At each end of its swing, a robot's shoulder is stopped by steel meeting steel. This part softens the blow.
- It sits on a hardened pin, 20 mm across, that stands 11 mm down from the moving link. A fixed face lies 12 mm below the link.
- The pin runs against a fixed round steel head, 24 mm across. At the end of the working swing, 5.6 mm still separates pin and head; the buffer must not touch before then.
- A stop at half speed brings 67 J. After a full-speed crash, 267 J, it may be scrap.
- It must stay on without tools or glue, and be replaceable.
- Greasy indoor air. Two per robot, 1,000 a year.

The gap allows 5.6 mm, and every millimetre of it lowers the force, so the sleeve should nearly fill it. I make the wall 5.2 mm, which leaves about half a millimetre of free air at the end of the working swing. Spread over all of the 5 mm or so before the steel meets, 67 J would mean 13 kN on average. But solid TPU can't be squeezed to nothing: if it gives half its wall, 2.6 mm, the average is 26 kN.

TPU is tough and stands grease, but that is a hard squeeze even for TPU. The shape is a plain ring, so it is cut from tube, with no mould. Outside it measures 30 mm. The bore is 19.6 mm, 0.4 under the pin, so it grips when pushed on and pulls off by hand when worn. The link must be lifted off first, as there is only 1 mm below the pin and the sleeve has to slide 11 mm.

Its height of 11 mm covers the whole exposed pin and stays 1 mm clear of the fixed face below. How well it lasts at half speed is still to be tested.

The model, in CadQuery:

```python
"""Shoulder buffer."""

import cadquery as cq

SHOULDER_PIN = dict(proud=11, buffer=30, wall=5.2)

d = SHOULDER_PIN["buffer"]
wall = SHOULDER_PIN["wall"]
height = SHOULDER_PIN["proud"]

result = cq.Workplane("XY").circle(d / 2).circle(d / 2 - wall).extrude(height)
```
